We need the block that ends the shoulder's swing on a welding robot. It stands on a flat iron pad and holds a polyurethane bumper, 45 mm in diameter and 40 mm tall, with an M10 x 12 stud. A lug on the swinging arm runs into the bumper.

Take as datum the point on the pad below the middle of the bumper's seat. The shoulder axis lies 55 mm in front of it and 146 mm to one side. The lug stands between 4 and 49 mm above the pad; above that the arm itself sweeps past. The reducer's rim has a radius of 122 mm about the axis.

The worst blow is 460 J, which peaks at 54 kN. The block must come off for replacement and go back to the same place. Dust and spatter all round. We build 800 a year.

The 54 kN blow decides nearly everything. I mill the block from 42CrMo4, 40 mm long, 46 wide and 45 high, which leaves 4 mm under the passing arm. The bumper's thread sits 22.5 mm up, so nearly all of its 45 mm face is backed by steel.

The blow tips the block about its rear edge with 54 kN × 22.5 mm = 1,215 N m. I put two M10 screws only 13 mm behind the struck face, 27 mm from that edge. Each then sees about 22 kN, well within a class 12.9 screw's preload. Their heads are sunk, bearing 30 mm above the pad.

Friction alone will not hold the block against sliding, so a 10 mm dowel stands 31 mm back, in a blind reamed hole in the underside. It also brings a new block back to the same place along the swing. The screws have 0.5 mm of play 21.9 mm from the dowel, so the block can turn about it by 1.3° each way. That moves the bumper's end, 71 mm from the dowel, 1.6 mm sideways and hardly changes where the arm stops. The screws are 25 mm apart, which leaves 2 mm of steel between each hole and the bumper's thread. The block is blackened.

The model, in FreeCAD:

```python
"""Shoulder stop."""

import math
import FreeCAD as App
import Part
from FreeCAD import Vector

PITCH = 1.5
CLEARANCE = 11
COUNTERBORE = 18
BUMPER_D, BUMPER_THREAD, BUMPER_STUD = 45, 10, 12
STOP_BLOCK = (40, 46, 45)
STOP_DOWEL_SPOT = (31, 0)
STOP_DOWEL = (10, 24)
STOP_DOWEL_DEPTH = 16
STOP_SCREW_SPOTS = [(13, 12.5), (13, -12.5)]
STOP_SCREW_GRIP = 30
POINT = math.tan(math.radians(20))


def drilled(spots, grip, top):
    """The clearance holes for these screws, counterbored."""
    tools = []
    for x, y in spots:
        tools.append(Part.makeCylinder(CLEARANCE / 2, grip + 1, Vector(x, y, -0.5)))
        tools.append(Part.makeCylinder(COUNTERBORE / 2, top - grip + 1, Vector(x, y, grip)))
    return tools


def tapped(d, depth, at, way):
    """A blind thread, with the drill's run-out and point."""
    core = (d - PITCH) / 2
    floor = depth + 2 * PITCH
    return [
        Part.makeCylinder(d / 2, depth + 0.3, at - way * 0.3, way),
        Part.makeCylinder(core, floor, at, way),
        Part.makeCone(core, 0, core * POINT, at + way * floor, way),
    ]


def reamed(d, depth, at):
    """A blind dowel hole, with the drill's point."""
    core = d / 2 - 0.1
    return [
        Part.makeCylinder(d / 2, depth, at),
        Part.makeCone(d / 2, 0, core * POINT, at + Vector(0, 0, depth)),
    ]


length, width, height = STOP_BLOCK
block = Part.makeBox(length, width, height, Vector(0, -width / 2, 0))
corners = [e for e in block.Edges if e.BoundBox.ZLength > height / 2]
block = block.makeFillet(3, corners)

tools = drilled(STOP_SCREW_SPOTS, STOP_SCREW_GRIP, height)
tools += tapped(BUMPER_THREAD, BUMPER_STUD + 2 * PITCH, Vector(0, 0, height - BUMPER_D / 2), Vector(1, 0, 0))
tools += reamed(STOP_DOWEL[0], STOP_DOWEL[1] - STOP_DOWEL_DEPTH + 1, Vector(*STOP_DOWEL_SPOT, 0))
for tool in tools:
    block = block.cut(tool)

result = block.removeSplitter()
Part.show(result)
```
